A mini breadboard without screw holes has to be held on top of an Arduino Mega 2560, and this part goes between them, once in each of 2,000 robots a year. Measure u from the board's USB end and v from its analogue side, in mm. The breadboard covers u 15 to 62 and v 8.2 to 43.2. Beneath it stand two capacitors, 6.6 square at the base and 5.4 high, centred at (18.4, 9.1) and (25.5, 9.1). There is also a crystal 3.5 high over u 13.4 to 24.4, v 23.7 to 28.3, and a processor 14 square and 1.2 high at (50, 26.7), which gets warm. Small chips lie elsewhere. Pupils push wires into the breadboard with up to 10 N.

The pad has to stick to two uneven parts without screws. Foam with adhesive on both faces does that, and it gives way over the small chips. A steel-rule die cuts the whole outline in one stroke and costs little.

At 8 mm thick, the pad carries the breadboard 2.6 mm above the capacitors. Its outline stays at least 1 mm inside the breadboard, so no sticky edge shows. The corner with capacitors and crystal is left out, but for a tongue between them, about 1 mm clear of both. Around the processor the pad forms a bay, open at one end, with about 2 mm to spare, so that warm air can leave.

One connected piece of about 910 mm² remains, with support near three corners, along both long sides and, by the tongue, towards the fourth corner. A push of 10 N spread over it is 11 kPa. The 1 mm corner radii are easy to bend into the die's steel rule.

A push over the capacitors is not spread like that, and it decides the tongue, the thickness and the foam. The last hole, at u 18.2, v 11.7, lies above a capacitor. Without the tongue it would be 26 mm from the middle of the pad's area, and the breadboard would tip and sink there about nine times as far as under a central push. In 6 mm of foam that yields by a quarter at 75 kPa that is 2.2 mm, with only 0.6 mm free, and the breadboard would land on the capacitors. So the tongue fills u 16 to 30, v 13.5 to 22.5, the pad is 8 mm thick, and its foam has to be at least as firm as that. The same push then brings the breadboard down about 2 mm over the capacitors, with 2.6 mm free.

The model, in build123d:

```python
"""Foam pad. Its foam takes at least 75 kPa to yield by a quarter. Sticky on both faces; it leaves the controller's capacitors, crystal and processor free."""

from build123d import *

MEGA_W, MEGA_BACK = 53.34, 58
PAD_T, PAD_R = 8, 1  # thickness, which lifts the breadboard over the controller's capacitors and crystal; corner radius
# u, v; the tongue between capacitors and crystal keeps the breadboard from tipping onto the capacitors
PAD_OUTLINE = [(16, 32), (30, 32), (30, 22.5), (16, 22.5), (16, 13.5), (30, 13.5), (30, 9.5), (61, 9.5), (61, 17.5), (41, 17.5), (41, 35.5), (61, 35.5), (61, 42), (16, 42)]


def mega(u, v):
    """Turns u, v into the robot's x, y: x is v from the controller's middle line, y runs against u and is 58 at the USB end. The pad's underside is at z = 0."""
    return v - MEGA_W / 2, MEGA_BACK - u


with BuildPart() as pad:
    with BuildSketch() as outline:
        Polygon(*[mega(*corner) for corner in PAD_OUTLINE], align=None)
        fillet(outline.vertices(), PAD_R)
    extrude(amount=PAD_T, dir=(0, 0, 1))

result = pad.part
```
